Backbone of an exoskeleton's pack; it ties a 40 kg load to the hips. Five a year.

Positions are x (to the right, seen from behind) / height in mm. Zero is midway between the hip pivots.

1. Rear face upright to 330, then leaning 7° forward. Heights marked * start at the bend's upper end.
2. Neck, behind: M6, ±34 / 44, 88.
3. Load frame: M6, ±85.5 / 48*, 168*. Load centre 160 behind this face.
4. Battery box: M4, ±85 / 18*, 198*.
5. Top block: M4, −45 and 39 / 221*; 39 / 276*. Attitude sensor: M3, −37, −11 / 246*.
6. Pods, in front: M5, ±66, ±84 / 245, 313.
7. Force sensor, in front: M5, ±15 / 261, 291. Its lead passes rearward.
8. Boards: M3, ±66, 0 / 155, 237 and ±61, 0 / 259, 321. The lower needs air from the front.
9. Contactor: M4, ±26 / 124. Cover: M3, ±86.5 / 42, 222. Lead clamps: M3, ±60 / 62; −55 / 124.

Nearly everything bolts to one face with a single lean, so this is one plate with one bend. I choose 6061-T6, 7.94 mm thick, laser-cut and bent 7° at a 32 mm inside radius. The threads are drilled after the bend. M6 then has 7.9 mm of thread, 1.3 diameters, without nuts.

The lean brings the load's centre to about 145 mm behind the upright face: 392 N × 0.149 m to mid-plate = 58 N·m. A 90 × 66 mm window in front of the lower board passes air and the sensor's lead. Beside it about 93 mm of width remains, with a section modulus of 0.98 cm³, so the load causes 60 MPa. The window's corners have a 14 mm radius.

The plate is 186 mm wide, which leaves 4.5 mm of metal outside the load's threads. Above the battery box it narrows to a tongue for the top block. The tongue's right edge lies at 46, flush with the block, which leaves 5 mm of metal outside the block's two M4 threads at 39. An edge at 42 would leave only 1 mm, which can bulge or split when the screws are tightened. Edges are brushed, because hands reach them, and the plate is black anodised.

CAD program (build123d, mm):

```python
"""Back frame."""

import math
from build123d import *

CLEAR = {2: 2.4, 2.5: 2.9, 3: 3.4, 4: 4.5, 5: 5.5, 6: 6.6}
FRAME_T, FRAME_W, FRAME_FOOT, FRAME_BENDS = 7.94, 186, 30, [(330, -7, 32)]
BOX_Y = 108
BLOCK_FOOT = 214
BLOCK_TOP = 282
SENSOR_Y = 276
BOARDS = {"Controller": (130, 70), "Power": (140, 90), "Valve": (44, 72)}
BOARD_AT = {"Controller": (0, 290), "Power": (0, 196), "Valve": (-8, 164)}
CONTACTOR_AT = (0, 124)


def grid(dx, dy, x=0, y=0):
    """Four points about (x, y)."""
    return [(x + i * dx, y + j * dy) for j in (-1, 1) for i in (-1, 1)]


NECK_SCREWS = grid(34, 22, 0, 66)
COVER_SCREWS = grid(86.5, 90, 0, 132)
BOX_LUGS = grid(85, 90)
BLOCK_SCREWS, IMU_SCREWS = [(-45, 221), (39, 221), (39, 276)], [(-37, 246), (-11, 246)]
FORCE_SCREWS = grid(15, 15, 0, SENSOR_Y)
CONTACTOR_SCREWS = [(-26, 0), (26, 0)]
LOAD_SCREWS = grid(85.5, 60, 0, BOX_Y)
LEAD_CLAMP, CHARGE_CLAMP, CLAMP_REACH = (68, 62), (-63, 124), 8
POD_X = 148
POD_Y = 187
POD_MOUNTS = grid(9, 34, -73, 92)
X = Vector(1, 0, 0)
Z = Vector(0, 0, 1)
CUT = Mode.SUBTRACT


def outline(*corners):
    """A face through corners (x, y) or (x, y, radius)."""
    points, runs = [Vector(c[0], c[1]) for c in corners], []
    for k, (corner, p) in enumerate(zip(corners, points)):
        a, b = (points[k - 1] - p).normalized(), (points[(k + 1) % len(points)] - p).normalized()
        r, half = corner[2] if len(corner) > 2 else 0, math.radians(a.get_angle(b)) / 2
        runs.append([p + a * r / math.tan(half), p + (a + b).normalized() * (r / math.sin(half) - r), p + b * r / math.tan(half)] if r else [p])
    edges = []
    for run, following in zip(runs, runs[1:] + runs[:1]):
        if len(run) == 3:
            edges.append(Edge.make_three_point_arc(*run))
        if (following[0] - run[-1]).length > 1e-6:
            edges.append(Edge.make_line(run[-1], following[0]))
    face = Face(Wire(edges))
    return face if face.normal_at().Z > 0 else -face


def circles(points, d, mode=CUT):
    with Locations(*points):
        Circle(d / 2, mode=mode)


def k_factor(radius, t):
    return 0.38 if radius <= t else 0.43 if radius <= 3 * t else 0.5


def allowance(angle, radius, t):
    return math.radians(abs(angle)) * (radius + k_factor(radius, t) * t)


def bend_end(bend, t):
    return bend[0] + allowance(*bend[1:], t)


def panel(bends, t):
    """Where the flat lies beyond these bends."""
    place = Location()
    for y, angle, radius in bends:
        z = t + radius if angle > 0 else -radius
        place *= Pos(0, y, z) * Rot(X=angle) * Pos(0, -y - allowance(angle, radius, t), -z)
    return place


def folded(flat, t, bends=()):
    with BuildPart() as blank:
        extrude(flat, t, dir=Z)
    if not bends:
        return blank.part
    with BuildPart() as sheet:
        start = -2000
        for k, bend in enumerate([*bends, (2000,)]):
            leg = Compound((blank.part & Solid.make_box(2000, bend[0] - start, 3 * t, Plane((-1000, start, -t)))).solids())
            place = panel(bends[:k], t)
            add(place * leg)
            if len(bend) > 1:
                y, angle, radius = bend
                hinge = Axis((0, y, t + radius), X) if angle > 0 else Axis((0, y, -radius), -X)
                for end in leg.faces().filter_by(Plane.XZ).filter_by_position(Axis.Y, y - 0.01, y + 0.01):
                    add(place * Solid.revolve(end, abs(angle), hinge))
                start = bend_end(bend, t)
    return sheet.part


def raised(points, by):
    return [(p[0], p[1] + by, *p[2:]) for p in points]


FRAME_KNEE = bend_end(FRAME_BENDS[0], FRAME_T)


def board_holes(name):
    x, y = (size / 2 - 4 for size in BOARDS[name])
    return grid(x, y) + [(0, -y), (0, y)] * (x > 50)


def shifted(points, by):
    return [(x + by[0], y + by[1]) for x, y in points]


CLAMPS = [(3, LEAD_CLAMP), (3, (-LEAD_CLAMP[0], LEAD_CLAMP[1])), (4, CHARGE_CLAMP)]


def clamp_screw(x, y):
    return x - math.copysign(CLAMP_REACH, x), y


def back_frame_flat():
    half = FRAME_W / 2
    with BuildSketch() as flat:
        top = [(half, BLOCK_FOOT - 4, 8), (46, BLOCK_FOOT - 4, 4), (46, BLOCK_TOP, 4), (-36, BLOCK_TOP, 4), (-60, 256, 4), (-60, BLOCK_FOOT - 4, 4), (-half, BLOCK_FOOT - 4, 8)]
        add(outline((-half, FRAME_FOOT, 4), (half, FRAME_FOOT, 4), *raised(top, FRAME_KNEE)))
        with Locations(BOARD_AT["Power"]):  # air and the force sensor's lead pass here
            RectangleRounded(90, 66, 14, mode=CUT)
        circles(NECK_SCREWS, CLEAR[6])
        circles(FORCE_SCREWS, CLEAR[5])
        circles(COVER_SCREWS, CLEAR[3])
        circles(raised(BLOCK_SCREWS, FRAME_KNEE), 4)
        circles([(s * (POD_X + x), POD_Y + y) for x, y in POD_MOUNTS for s in (-1, 1)], 5)
        circles(raised(BOX_LUGS, FRAME_KNEE + BOX_Y) + shifted(CONTACTOR_SCREWS, CONTACTOR_AT), 4)
        circles(raised(LOAD_SCREWS, FRAME_KNEE), 6)
        circles(raised(IMU_SCREWS, FRAME_KNEE) + [clamp_screw(*p) for _, p in CLAMPS], 3)
        for name in ("Controller", "Power"):
            circles(shifted(board_holes(name), BOARD_AT[name]), 3)
    return flat.sketch


result = folded(back_frame_flat(), FRAME_T, FRAME_BENDS)
```
